- Carries a servo motor beside an actuator's body, and closes the front of the belt case. 400 a year.
- Datum: the body's rear face on the screw's axis; x forward, y toward the motor, z up.
- Body: 55 square; M4 threads on y 44 x z 20, 10 deep; a 2.5 dowel at z 22.5, standing out 4.
- Round the screw, a bearing retainer of 35.9 diameter stands back to x -4.8, its screw heads to -7.8.
- Motor: 52 square, front face at x 0, axis at y 67.5; pilot 29.94 x 5; M4 threads on y 36 x z 43, 9 deep. It must slide 5.5 inward to fit the belt and 2 outward to tension it.
- Pulley flanges start at x -13; the rims that hold them, 21.2 across, reach x -12.2.
- Belt cover: 122.5 x 55, R3 corners; M3 screws at (-22, ±22) and (90, 0), reaching 6 deep; 2.6 dowel holes at (33.75, ±24).
- Belt pull: 59 N, 71 N at peak torque.

Everything on this plate is a hole, slot or pocket from one of two sides, so it is milled from 6061 plate to the cover's outline.

The thickness of 12 mm comes from the motor's screws. Washer and head take 4.8 mm and lie in slots sunk 5 mm, below the face, which leaves 7 mm under the heads and 1 mm from the face to the pulleys' flanges.

The motor's pilot runs in a slot 30.05 mm wide. It can move only along the belt's line, so its shaft stays level with the screw's while it is tensioned. The four screw slots have the same 7.5 mm of travel, and the motor's face covers them in its working place.

A 36 mm bore goes round the bearing retainer. The dowel from the body enters a 2.6 mm hole, and two pressed dowels place the cover. A pocket between screw and motor, 9 deep, takes out about 9 g.

The model, in CadQuery:

```python
"""Motor bracket.

Built lying: x toward the motor, y up and z forward, which are the brief's y, z and x. z = 0 is the face toward the belt, at the brief's x -12.
"""

import math
import cadquery as cq

BODY, CORNER_R = 55, 3
BRACKET_L = 12
LEAD_IN, EDGE = 0.5, 0.3  # chamfers of bores and spigots; broken edges
DOWEL_HOLE = 4.5
DOWEL_SEAT = 2.48
DOWEL_SLIP = 2.6
BRACKET_DOWEL = (0, 22.5)
RETAINER_D = 36
BELT_PITCH = 3
BELT_TEETH = 73
PULLEY_TEETH = 28
MOTOR_Y = (BELT_TEETH - PULLEY_TEETH) * BELT_PITCH / 2
CASE_W = BODY + MOTOR_Y
SLACK_TRAVEL, TENSION_TRAVEL = 5.5, 2  # slid in, the way round one pulley and over the other's flange is 217.4, within the belt's 219; it slides out to tension it
SLOT_TRAVEL, SLOT_SHIFT = SLACK_TRAVEL + TENSION_TRAVEL, (TENSION_TRAVEL - SLACK_TRAVEL) / 2
MOTOR_PILOT, MOTOR_BOLTS, MOTOR_SINK_W, MOTOR_SINK = 30, (36, 43), 9.6, 5  # the screws stand closer across, so that the housing covers their slots
BRACKET_BOLTS = (44, 20)
BRACKET_SINK = 4.5
BRACKET_POCKET, BRACKET_POCKET_X, BRACKET_POCKET_DEPTH = (15, 27), 35.5, 9
COVER_DEPTH = 7.5
COVER_SCREWS = [(-22, 22), (-22, -22), (MOTOR_Y + 22.5, 0)]
COVER_DOWELS = [(MOTOR_Y / 2, 24), (MOTOR_Y / 2, -24)]
PITCH = {2: 0.4, 2.5: 0.45, 3: 0.5, 4: 0.7, 5: 0.8, 6: 1}
CLEAR = {2: 2.4, 2.5: 2.9, 3: 3.4, 4: 4.5, 5: 5.5}
SINK = {2: 4.2, 2.5: 5, 3: 6, 4: 7.6}
RUN_OUT, DRILL_POINT = 2, 140  # pitches drilled past a blind thread; the drills' point angle


def grid(across, up):
    return [(sx * across / 2, sy * up / 2) for sx, sy in ((1, 1), (-1, 1), (-1, -1), (1, -1))]


def cutter(points):
    return cq.Workplane("XZ").polyline([(d / 2, z) for d, z in points]).close().revolve(360, (0, 0), (0, 1))


def point_of(d):
    return d / 2 / math.tan(math.radians(DRILL_POINT / 2))


def tapped_hole(m, depth):
    """A blind thread from z = 0 downward, with the tap drill's run-out and point."""
    core, drilled = m - PITCH[m], depth + RUN_OUT * PITCH[m]
    return cutter([(0, 0), (m, 0), (m, -depth), (core, -depth), (core, -drilled), (0, -drilled - point_of(core))])


def drilled_hole(d, depth):
    return cutter([(0, 0), (d, 0), (d, -depth), (0, -depth - point_of(d))])


def reamed_hole(d, depth):
    core, drilled = round(d - 0.1, 1), depth + 0.6
    return cutter([(0, 0), (d, 0), (d, -depth), (core, -depth), (core, -drilled), (0, -drilled - point_of(core))])


def lower(tool, x, y):
    return tool.rotate((0, 0, 0), (1, 0, 0), 180).translate((x, y, 0))


MOTOR_SCREWS = [(MOTOR_Y + x, y) for x, y in grid(*MOTOR_BOLTS)]
MOTOR_SLOTS = [(x + SLOT_SHIFT, y) for x, y in MOTOR_SCREWS]

bracket = (
    cq.Workplane("XY", origin=(MOTOR_Y / 2, 0, 0))
    .box(CASE_W, BODY, BRACKET_L, centered=(True, True, False))
    .edges("|Z")
    .fillet(CORNER_R)
    .faces("<Z or >Z")
    .edges()
    .chamfer(EDGE)
)

# the retainer's bore and the motor's pilot, with lead-ins at their mouths
mouth = RETAINER_D / 2 + 1
bracket = (
    bracket.faces(">Z")
    .workplane(origin=(0, 0, 0))
    .hole(RETAINER_D)
    .pushPoints([(MOTOR_Y + SLOT_SHIFT, 0)])
    .slot2D(SLOT_TRAVEL + MOTOR_PILOT + 0.05, MOTOR_PILOT + 0.05)
    .cutThruAll()
    .edges(
        cq.selectors.BoxSelector(
            (-mouth, -mouth, BRACKET_L - 1), (MOTOR_Y + MOTOR_PILOT, mouth, BRACKET_L + 1), boundingbox=True
        )
    )
    .chamfer(LEAD_IN)
)

# the motor slides in these to tension the belt
slots = cq.Workplane("XY").pushPoints(MOTOR_SLOTS).slot2D(SLOT_TRAVEL + CLEAR[4], CLEAR[4]).extrude(BRACKET_L)
sinks = cq.Workplane("XY").pushPoints(MOTOR_SLOTS).slot2D(SLOT_TRAVEL + MOTOR_SINK_W, MOTOR_SINK_W).extrude(MOTOR_SINK)
bracket = bracket.cut(slots).cut(sinks)

pocket = (
    cq.Workplane("XY", origin=(BRACKET_POCKET_X, 0, 0))
    .rect(*BRACKET_POCKET)
    .extrude(BRACKET_POCKET_DEPTH)
    .edges("|Z")
    .fillet(4.5)
)
bracket = bracket.cut(pocket)

bracket = (
    bracket.faces("<Z")
    .workplane(origin=(0, 0, 0))
    .pushPoints(grid(*BRACKET_BOLTS))
    .cboreHole(CLEAR[4], SINK[4], BRACKET_SINK)
)

for x, y in COVER_SCREWS:
    bracket = bracket.cut(lower(tapped_hole(3, COVER_DEPTH), x, y))
for x, y in COVER_DOWELS:
    bracket = bracket.cut(lower(reamed_hole(DOWEL_SEAT, DOWEL_HOLE), x, y))
bracket = bracket.cut(drilled_hole(DOWEL_SLIP, DOWEL_HOLE).translate((*BRACKET_DOWEL, BRACKET_L)))

result = bracket
```
